A bench thermostat needs its heating block, 1,500 a year. It holds 40 tubes of 1.5 ml (body 10.8 mm, cap 13) and 28 of 0.5 ml (7.9 and 10), together or one size alone, always centred under the lid's pad, which presses with up to 190 N.

Two ceramic plates, 70 x 20 x 2 mm and 95 W each, lie against the underside under a sprung strip. They must bring it from 25 to 95 °C in 10 minutes, with up to 40 W lost.

The top lies flush in a deck opening of 89 x 143 mm, with 3.5 mm all round for a sponge collar 5 mm high. Four standoffs carry the block at ±25.5, ±51 mm from its centre. A cut-out with ears 24 mm apart, a 3 x 20 mm sensor and an M4 earth screw also attach. A pocket wall stands 45.8 mm ahead of the centre, with 3 mm of foam between. The instrument may weigh 2.5 kg. Wells are swabbed with ethanol.

Two separate fields of wells would load the pad off centre, so I interleave them: 8 by 5 large wells on a 17 mm grid, 7 by 4 small ones between. On the diagonal, 12.0 mm, cap radii of 6.5 and 5 mm still pass, and 2.5 mm of metal stays between bores of 11.0 and 8.1 mm.

Aluminium 6061 gives 334 cm³ x 2.7 = 0.90 kg; copper would weigh 3.0 kg, more than the whole instrument may. Heating takes 0.90 x 896 x 70 / 150 = 376 s.

It is milled from above and below, drilled from the front for the sensor, drilled and tapped from the rear for the earth screw, and anodised black. Anodising insulates, and on the earth screw's thread and seat it could leave the block unearthed over its mains heaters. So I have the thread and a circle of 10 mm round it masked; they stay bare, 1 mm beyond the screw's 8 mm head all round. The top 5 mm is cut back to 82 x 136 mm for the collar. The heater pockets are 1.4 mm deep, so the plates stand 0.6 mm proud and the strip presses them home. Round reliefs clear their square corners.

The standoff threads lie under small wells, which are 22 mm deep and leave 16 mm of metal. Under a large well, 32 mm deep, only 6 mm remains.

The model, in build123d:

```python
"""Block."""

import math
from build123d import *

sin, cos, tan = (lambda a, f=f: f(math.radians(a)) for f in (math.sin, math.cos, math.tan))
UP = (Align.CENTER, Align.CENTER, Align.MIN)
FLIP = Rot(180, 0, 0)
CUT = Mode.SUBTRACT
CLEAR = 3.4
BLOCK = (84, 144, 38)
BLOCK_R = 6
BLOCK_TOP = (82, 136)
TOP_R = 4
STEP = 5
PITCH, LEAD_IN = 17, 0.5
WELLS = [(11, 14.5, 32, 3, (5, 8)), (8.1, 10.5, 22, 2, (4, 7))]  # tube 1.5 hole, tube 0.5 hole: bore, its depth, whole depth, tip radius, grid
HEATER_Y = (-34, 34)
POCKET = (71, 20.8, 1.4)
POCKET_R = 3.2
DOG_BONE, DOG_BONES = 6, [(a * (POCKET[0] / 2 - 2), y + b * (POCKET[1] / 2 - 2)) for y in HEATER_Y for a in (-1, 1) for b in (-1, 1)]  # clear the heaters' square corners
CLAMP_HOLES = [(0, k * PITCH) for k in (-4, 0, 4)]
CUTOUT_X, CUTOUT_EARS = 1.5 * PITCH, [(0, -12), (0, 12)]
CUTOUT_HOLES = [(CUTOUT_X, y) for x, y in CUTOUT_EARS]
STANDOFFS = [(x * PITCH, y * PITCH) for x in (-1.5, 1.5) for y in (-3, 3)]
SENSOR, SENSOR_OUT, SENSOR_AT = (3, 20), 3, Pos(BLOCK[0] / 2, -PITCH, 5) * Rot(0, 90, 0)
EARTH_TAP, EARTH_AT = 9, Pos(-BLOCK[0] / 2, -PITCH, 7) * Rot(0, -90, 0)


def turned(*profile):
    """A solid of revolution about z from points (r, z) or (r, z, corner radius)."""
    with BuildPart() as part:
        with BuildSketch(Plane.XZ) as section:
            Polygon(*[p[:2] for p in profile], align=None)
            for r, z, corner in (p for p in profile if len(p) > 2):
                fillet(section.vertices().sort_by_distance((r, z))[0], corner)
        revolve(axis=Axis.Z)
    return part.part


def drilled(d, depth):
    """A blind hole down from z = 0, with the drill's point."""
    return turned((0, 0), (0, -depth - d / 2 / tan(59)), (d / 2, -depth), (d / 2, 0))


def slab(x, y, z, corner, holes=(), d=CLEAR, taper=0):
    """A plate on z = 0 with round corners and holes."""
    with BuildPart() as part:
        with BuildSketch():
            RectangleRounded(x, y, corner)
            for at in holes:
                with Locations(at):
                    Circle(d / 2, mode=CUT)
        extrude(amount=z, taper=taper)
    return part.part


def well_cone(d, straight, depth, tip):
    """Half the angle of a well's cone, which runs from the bore to the ball at its tip."""
    drop = depth - tip - straight
    return math.degrees(math.atan2(d / 2, drop) - math.asin(tip / math.hypot(d / 2, drop)))


BLOCK_TAPS = [(CLAMP_HOLES + CUTOUT_HOLES, 7.5), (STANDOFFS, 11)]  # M3 from below: places, depth of thread


def tapped(d, pitch, depth):
    """A blind tapped hole down from z = 0, with its drilled run-out."""
    return drilled(d - pitch, depth + 3 * pitch) + make_ring(0, d, -depth)


def make_ring(bore, d, length):
    """A washer, spacer or, with no bore, a pin or stud."""
    return turned((bore / 2, 0), (d / 2, 0), (d / 2, length), (bore / 2, length))


with BuildPart() as block:
    add(slab(*BLOCK[:2], BLOCK[2] - STEP, BLOCK_R))
    add(slab(*BLOCK_TOP, BLOCK[2], TOP_R))
    for d, straight, depth, tip, grid in WELLS:
        a = well_cone(d, straight, depth, tip)
        with BuildSketch(Plane.XZ, mode=Mode.PRIVATE) as section:
            with BuildLine():
                side = Polyline((0, -depth), (0, 0), (d / 2 + LEAD_IN, 0), (d / 2, -LEAD_IN), (d / 2, -straight), (tip * cos(a), tip - depth - tip * sin(a)))
                RadiusArc(side @ 1, side @ 0, tip)
            make_face()
        well = revolve(section.sketch, Axis.Z, mode=Mode.PRIVATE)
        with Locations((0, 0, BLOCK[2])), GridLocations(PITCH, PITCH, *grid):
            add(well, mode=CUT)
    with Locations([(0, y) for y in HEATER_Y]):
        add(slab(*POCKET, POCKET_R), mode=CUT)
    with Locations(DOG_BONES):
        Cylinder(DOG_BONE / 2, POCKET[2], align=UP, mode=CUT)
    for places, depth in BLOCK_TAPS:
        with Locations([Pos(at) * FLIP for at in places]):
            add(tapped(3, 0.5, depth), mode=CUT)
    with Locations(EARTH_AT):
        add(tapped(4, 0.7, EARTH_TAP), mode=CUT)  # masked for anodising, with a circle of 10 mm round it: the earth needs bare metal
    with Locations(SENSOR_AT):
        add(drilled(SENSOR[0] + 0.2, SENSOR[1] - SENSOR_OUT), mode=CUT)

result = block.part
```
